A sprayer's track beam is a box of 6 mm plate, open below. Its inner wall is screwed to the hull; the outer wall and top are one bent sheet with an inside radius of 8. We need a cross rib that ties the outer wall and the top to the inner wall, next to the screws. Four go into each beam, 1,600 a year in all, and I want one shape for every place.

Datum: the underside of the beam's top, on the beam's middle. The walls' inner faces are 89 mm to each side. At some ribs a recoil spring of 100 mm outside diameter passes through lengthwise, with its axis 15 above the datum. A track roller of 120 diameter turns nearby; its axis is 150 below the datum and 57 mm along from the rib's mid-plane.

The outer wall brings 1.1 kN upright to each rib, three times that in shocks. Expect mud.

The rib works as a short upright beam from the inner wall to the outer one, so its depth matters and the spring takes some of it away. I cut it from 6 mm S235, the beam's own thickness, and weld it in before coating.

It is 178 mm wide to fill the box, and 100 mm deep. A round notch of 110 mm diameter clears the spring by 5 mm all round and leaves 60 mm of plate beneath. There the shock load gives 3,300 × 89 = 294 N m on a section modulus of 6 × 60² / 6 = 3,600 mm³, or 82 MPa. A little nearer the inner wall it peaks at about 90, against a yield of 235.

The lower edge stops nearly 14 mm short of the roller's rim, so that mud can pass. One upper corner is cut off by 9 mm to clear the bend's inside radius. Every rib has the notch, also where no spring runs: one drawing then serves all of them.

The part in FreeCAD (millimetres):

```python
"""Beam rib. It ties the beam's outer wall and top to the inner wall, next to the screws.

z is up from the ground: the underside of the beam's top, the brief's datum, lies at z = 250. x points from the beam's middle to the outer wall.
"""

import FreeCAD as App
import Part
from FreeCAD import Vector

WHEEL_Z = 265
BEAM_W = 190
BEAM_T = 6
BEAM_Z = (72, 256)
SPRING_Z = WHEEL_Z
SPRING_SLOT = 53
Y = Vector(0, 1, 0)


def outline(points, y):
    """A face through points (x, z) at that y."""
    corners = [Vector(x, y, z) for x, z in points]
    return Part.Face(Part.makePolygon(corners + corners[:1]))


def rod(at, way, d, length):
    return Part.makeCylinder(d / 2, length, Vector(*at), way)


half, top = BEAM_W / 2 - BEAM_T, BEAM_Z[1] - BEAM_T
rib = outline([(-half, 150), (half, 150), (half, top - 9), (half - 9, top), (-half, top)], -BEAM_T / 2).extrude(Y * BEAM_T)
rib = rib.cut(rod((0, -BEAM_T, SPRING_Z), Y, 2 * SPRING_SLOT + 4, 2 * BEAM_T))

result = rib
Part.show(result)
```
